At the head of each gantry upright, a plate joins the upright to the beam above and keeps the two in line once they have been squared on site. From the plate's centre, the upright below is 250 wide and 200 deep, with a 15 mm stiffener in the middle of each narrow side, reaching 55 mm outwards. The beam's seat above is 380 × 250 × 25 mm and has four M20 threads at (±160, ±90); nothing may stand out past it. The joint carries 8 kN down, 2.5 kN m tipping forward, and 3.3 kN sideways. The upright is 2.36 m long and held at foot and head, so the sideways push also racks the joint, with about 3.3 kN × 2.36 m / 2 = 3.9 kN m. It is tightened from below, and must come back to the same place if the beam is taken off. Twelve a year.

A flat plate does this job, so it is laser cut from 25 mm S235, to the seat's own 380 × 250 outline, and welded to the upright. The holes are drilled after welding, when the plate has stopped moving.

Four 22 mm holes give the M20 bolts 1 mm all round for squaring the frame. They sit 35 mm outside the upright's face, so a 30 mm bolt head and its spanner clear it, and 30 mm from the edge.

The tipping moment pulls on two rear bolts, 215 mm from the front edge: 2.5 kN m / 0.215 m / 2 = 5.8 kN each. With 35 mm of lever and a 70 mm strip of plate, that bends the flange to 28 MPa. Racking pulls on the two bolts at one end, 350 mm from the plate's other end: 3.9 kN m / 0.35 m / 2 = 5.6 kN each. The rear bolt at that end takes both, 11.4 kN, and the flange there sees 55 MPa, about a quarter of S235's yield.

Bolts in clearance holes don't keep a position, so two 12 mm dowel holes, 332 mm apart on a diagonal, are reamed through plate and seat together once the frame is square.

The part in CadQuery (millimetres):

```python
"""Top flange."""

import cadquery as cq


def grid(xs, ys):
    return [(x, y) for x in xs for y in ys]


def pm(*sizes):
    """Each size to either side."""
    return [side * size for size in sizes for side in (-1, 1)]


CLEAR = {3: 3.4, 4: 4.5, 5: 5.5, 6: 6.6, 8: 9, 10: 11, 12: 13.5, 16: 17.5, 20: 22}  # ISO 273 clearance holes
LEAD_IN = 0.5
BEAM_D = 250
FLANGE_T, FLANGE_W = 25, 380
FLANGE_BOLTS, FLANGE_DOWELS = grid(pm(160), pm(90)), [(-160, -45), (160, 45)]

bolt_d = CLEAR[20]

result = (
    cq.Workplane("XY")
    .box(FLANGE_W, BEAM_D, FLANGE_T, centered=(True, True, False))
    .edges("|Z")
    .fillet(5)
    .faces(">Z")
    .workplane(origin=(0, 0, FLANGE_T))
    .pushPoints(FLANGE_BOLTS)
    .hole(bolt_d)
    .faces(">Z")
    .workplane(origin=(0, 0, FLANGE_T))
    .pushPoints(FLANGE_DOWELS)
    .hole(12)
    # lead-in of the dowel seats: their radius comes next after the corners'
    .faces("<Z")
    .edges(cq.selectors.RadiusNthSelector(1))
    .chamfer(LEAD_IN)
)
```
